The base carries a small indoor robot arm and its upright shoulder drive, against 304 N m about the shoulder axis; 500 are needed a year. Measured from that axis (x forward) and the table, it takes four M10 bolts at x = -141 and 79, y = ±94, and 8 mm dowels at x = -121 and 59 on the same lines; the drive's 176 mm rim seats at z = 149 with eight M6 on a 165 mm circle, its 132 mm neck hangs below, and its motor reaches down to z = 9.5 and must come out downwards. A cable post with an M32 x 1.5 thread stands at x = -125 and two 18 mm stop pins at x = -126, y = ±37, all seated at z = 169; each pin needs 34 mm of grip and may see 45 kN in a crash, the arm sweeps above z = 171, and a connector plate closes the back at x = -155 with six M4 at y = ±70, z = 35, 85 and 135. Two 1.9 mm sheets close the foot from below and seat at z = 6: a bottom plate in front of x = -70, with four M4 at x = ±56.6, y = ±56.6, and a circuit board's tray behind it, with four M4 at x = -122 and -82, y = ±54.

The base has to be a stiff housing with a large room inside, so I cast it in A356, heat treat it to T6 and mill the seats. A sand pattern is cheap enough for 500 a year, and one core forms the room.

Walls are 10 mm with 1° of draft, but only about 7 mm round the drive's well. The drive's rim rests on a 20 mm ledge in a 178 mm well. Below it, a 148 mm round opening in the foot lets the 132 mm neck's parts and the motor out, and also supports the core. A window 112 mm wide at the back gives access to the connectors.

Under the cable post the deck is hollow for the lines. Beside it, round the stop pins, it stays solid for 40 mm, which gives the 34 mm grip. The pins' bores go right through, so that a bent pin can be driven out.

The foot is 18 mm thick. A 3 mm relief along its middle leaves two lands under the bolts, so a high spot in the middle of the table can't make it rock.

CAD program (CadQuery, mm):

```python
"""Base."""

import math
import cadquery as cq

BASE_H = 167
RECESS_PLAY = 0.5  # half the play round the sheet covers in their recess
CAST_DRAFT = 1  # degrees, on the cast walls
FOOT_X0, FOOT_X1, FOOT_W, FOOT_T, FOOT_CORNER, FOOT_EDGE = -160, 99, 219, 18, 16, 3
FOOT_HOLES_X, FOOT_DOWELS_X, FOOT_HOLES_Y = (-141, 79), (-121, 59), 94
ANCHOR_SPOT_D = 22  # spot faces for ISO 7089 washers, M10
RELIEF_W, RELIEF_H = 124, 3
BASE_R, BASE_HALF, BASE_BLEND, BASE_ROOT, BASE_EDGE = 98.5, 79, 110, 8, 3
BASE_BACK = -155
BASE_WALL, BASE_DECK, BASE_LEDGE, CAST_FILLET = 10, 20, 20, 5
WELL_D = 178  # the shoulder housing's rim lies in this well
HATCH_R, HATCH_HALF, HATCH_BACK, HATCH_LAP, HATCH_SINK = 74, 48, -128, 11, 6  # opening in the foot
TRAY_X = -70  # the board's tray closes it behind this line, and the bottom plate in front
WINDOW_W, WINDOW_H, WINDOW_Z, WINDOW_CORNER, WINDOW_DEEP = 112, 106, 85, 10, 15  # opening behind the rear plate
POST_X = -125
POST_THREAD = 32
STOP_X = -126
STOP_Y = 37
STOP_SHANK = (18, 34)
POST_WAY_W = 48  # the hollow under the post; the deck is solid beside it, round the stop pins
PAD_L, PAD_W, PAD_H, PAD_TAPER, PAD_BLEND = 112, 54, 2, 70, 6  # the low pad under post and stops, at its root
SPOT = 2  # depth of the spot faces under the anchor bolts
MARK_W, MARK_DEEP = 1.6, 1  # zero mark
REAR_SCREWS_Y, REAR_SCREWS_Z = 70, (35, 85, 135)
UP = (0, 0, 1)
DOWN = (0, 0, -1)
FRONT = (1, 0, 0)
PITCH = {4: 0.7, 6: 1}
CLEAR = {10: 11}
DRILL_POINT = 140

SHOULDER_NECK = 132  # housing round the circular spline
SHOULDER_RIM = (176, -19, -7, 165, 6)  # diameter, low and high face, bolt circle, screw
SHOULDER_Z = 142
WELL_Z, PAD_Z = SHOULDER_Z - SHOULDER_RIM[2], BASE_H + PAD_H


def circle_of(pcd, count, z, first=0):
    return [(pcd / 2 * math.cos(a), pcd / 2 * math.sin(a), z) for a in (math.radians(first + 360 * k / count) for k in range(count))]


def pairs(xs, y, z=0):
    """Points on both sides of the middle plane."""
    return [(x, side * y, z) for x in xs for side in (-1, 1)]


def turned(points):
    """A solid of revolution about Z from the corners (r, z) of its half section."""
    return cq.Workplane("XZ").polyline(points).close().revolve(360, (0, 0, 0), (0, 1, 0))


def drills(section, at, way):
    """Like tools that start at the points `at` and run along `way`."""
    tool = turned(section).val()
    return cq.Workplane(obj=cq.Compound.makeCompound([tool.moved(cq.Location(cq.Plane(p, normal=way))) for p in at]))


def tapped(at, way, screw, depth):
    """Threads are drawn at their major diameter."""
    r, core = screw / 2, (screw - PITCH[screw]) / 2
    drilled = depth + 3 * PITCH[screw]
    point = core / math.tan(math.radians(DRILL_POINT / 2))
    return drills([(0, -1), (r, -1), (r, depth), (core, depth), (core, drilled), (0, drilled + point)], at, way)


def stop_bores(at, way, depth):
    """Bored right through, so that a bent stop pin can be driven out."""
    r = STOP_SHANK[0] / 2
    return drills([(0, -1), (r + 0.5, -1), (r + 0.5, 0), (r, 0.5), (r, depth + 1), (0, depth + 1)], at, way)


def rounded_box(x0, x1, width, corner, z=0):
    plan = cq.Sketch().rect(x1 - x0, width).vertices().fillet(corner)
    return cq.Workplane("XY", origin=((x0 + x1) / 2, 0, z)).placeSketch(plan)


def round_front(r, half, back, blend, corner, z=0):
    """Round in front, running back through hollow blends into a box."""
    x, y = -math.sqrt((r + blend) ** 2 - (half + blend) ** 2), half + blend  # centre of the blend
    bx, by = x * r / (r + blend), y * r / (r + blend)  # where it meets the round
    return (
        cq.Workplane("XY", origin=(0, 0, z))
        .moveTo(bx, -by)
        .threePointArc((r, 0), (bx, by))
        .tangentArcPoint((x, half), relative=False)
        .lineTo(back + corner, half)
        .tangentArcPoint((back, half - corner), relative=False)
        .lineTo(back, corner - half)
        .tangentArcPoint((back + corner, -half), relative=False)
        .lineTo(x, -half)
        .tangentArcPoint((bx, -by), relative=False)
        .close()
    )


def tower_plan(inset=0, corner=4, z=0):
    return round_front(BASE_R - inset, BASE_HALF - inset, FOOT_X0 + 0.5 + 1.6 * inset, BASE_BLEND + inset, corner, z)


def hatch_plan(grow=0):
    return round_front(HATCH_R + grow, HATCH_HALF + grow, HATCH_BACK - grow, 14, 14)


def foot_plan(z=0, inset=0):
    grow = (FOOT_T - z) * math.tan(math.radians(CAST_DRAFT)) - inset
    return rounded_box(FOOT_X0 - grow, FOOT_X1 + grow, FOOT_W + 2 * grow, FOOT_CORNER + grow, z)


def base_skin():
    """The outside as cast."""
    tower = (
        tower_plan(z=FOOT_T)
        .extrude(BASE_H - FOOT_T, taper=CAST_DRAFT)
        .faces(">Z").edges().fillet(BASE_EDGE)
        .union(cq.Workplane("XY", origin=(0, 0, FOOT_T * 3 / 4)).box(4 * FOOT_W, 4 * FOOT_W, FOOT_T / 2))
    )
    root = cq.selectors.BoxSelector((-FOOT_W, -FOOT_W, FOOT_T - 0.1), (FOOT_W, FOOT_W, FOOT_T + 0.1))
    tower = (
        tower.edges(root).fillet(BASE_ROOT)
        .intersect(foot_plan(FOOT_T / 3, 0.2).extrude(BASE_H, taper=CAST_DRAFT))
        .intersect(tower_plan().offset2D(BASE_ROOT + 0.5).extrude(2 * BASE_H))
    )
    pad = cq.Workplane("XY", origin=(POST_X, 0, BASE_H)).slot2D(PAD_L, PAD_W, 90).extrude(PAD_H, taper=PAD_TAPER)
    pad_root = cq.selectors.BoxSelector(
        (POST_X - PAD_W / 2 - 1, -PAD_L / 2 - 1, BASE_H - 0.1),
        (POST_X + PAD_W / 2 + 1, PAD_L / 2 + 1, BASE_H + 0.1),
    )
    return (
        foot_plan()
        .extrude(FOOT_T, taper=CAST_DRAFT)
        .faces(">Z").edges().fillet(FOOT_EDGE)
        .union(tower)
        .union(pad)
        .edges(pad_root).fillet(PAD_BLEND)
    )


def base_room():
    """The motor's room and, behind the shoulder's well, the way up to the conduit post."""
    way = (
        rounded_box(BASE_BACK + 9, -WELL_D / 2 - 8, POST_WAY_W, 10, WINDOW_Z)
        .extrude(BASE_H - BASE_DECK - WINDOW_Z, taper=CAST_DRAFT)
        .faces("|Z").edges().fillet(CAST_FILLET)
    )
    return (
        tower_plan(BASE_WALL, 12, FOOT_T + 1)
        .extrude(WELL_Z - BASE_LEDGE - FOOT_T - 1, taper=CAST_DRAFT)
        .faces("|Z").edges().fillet(CAST_FILLET)
        .union(way)
    )


base = (
    base_skin()
    .cut(base_room())
    .cut(hatch_plan().extrude(2 * FOOT_T))
    .cut(hatch_plan(HATCH_LAP + 2 * RECESS_PLAY).extrude(HATCH_SINK))
    .cut(cq.Workplane("XY").box(4 * FOOT_W, RELIEF_W, RELIEF_H, centered=(True, True, False)))
)

# face for the rear plate
base = base.cut(cq.Workplane("XY", origin=(BASE_BACK - 10, 0, FOOT_T)).box(20, FOOT_W, BASE_H, centered=(True, True, False)))
window = (
    cq.Workplane("XY", origin=(BASE_BACK + WINDOW_DEEP / 2, 0, WINDOW_Z))
    .box(WINDOW_DEEP, WINDOW_W, WINDOW_H)
    .edges("|X").fillet(WINDOW_CORNER)
)
base = base.cut(window)

top = BASE_H + 1
neck = SHOULDER_NECK / 2
base = base.cut(turned([
    (0, top), (WELL_D / 2, top), (WELL_D / 2, WELL_Z),
    (neck + 0.8, WELL_Z), (neck, WELL_Z - 0.8), (neck, WINDOW_Z), (0, WINDOW_Z),
]))

# M32 x 1.5 for the conduit post
base = base.cut(cq.Workplane("XY", origin=(POST_X, 0, PAD_Z)).circle(POST_THREAD / 2).extrude(-2 * BASE_DECK))

anchors = pairs(FOOT_HOLES_X, FOOT_HOLES_Y)
dowels = pairs(FOOT_DOWELS_X, FOOT_HOLES_Y)
base = (
    base
    .cut(cq.Workplane("XY", origin=(0, 0, FOOT_T - SPOT)).pushPoints(anchors).circle(ANCHOR_SPOT_D / 2).extrude(BASE_ROOT))
    .cut(cq.Workplane("XY", origin=(0, -BASE_R, BASE_H)).box(MARK_W, 30, 2 * MARK_DEEP))
    # anchor bolts M10
    .cut(cq.Workplane("XY", origin=(0, 0, -1)).pushPoints(anchors).circle(CLEAR[10] / 2).extrude(FOOT_T + 2))
    # table dowels
    .cut(cq.Workplane("XY", origin=(0, 0, -1)).pushPoints(dowels).circle(8 / 2).extrude(FOOT_T + 2))
)

HATCH_SCREWS, TRAY_SCREWS = circle_of(2 * HATCH_R + 12, 4, HATCH_SINK, 45), pairs((HATCH_BACK + 6, TRAY_X - 12), HATCH_HALF + 6, HATCH_SINK)
REAR_SCREWS = [(BASE_BACK, side * REAR_SCREWS_Y, z) for z in REAR_SCREWS_Z for side in (-1, 1)]
base = (
    base
    # bottom plate and board tray
    .cut(tapped(HATCH_SCREWS + TRAY_SCREWS, UP, 4, 8))
    # shoulder housing
    .cut(tapped(circle_of(SHOULDER_RIM[3], 8, WELL_Z, 22.5), DOWN, 6, 15))
    # rear plate
    .cut(tapped(REAR_SCREWS, FRONT, 4, 9))
    # stop pins
    .cut(stop_bores(pairs([STOP_X], STOP_Y, PAD_Z), DOWN, PAD_Z - WELL_Z + BASE_LEDGE))
)

result = base
```
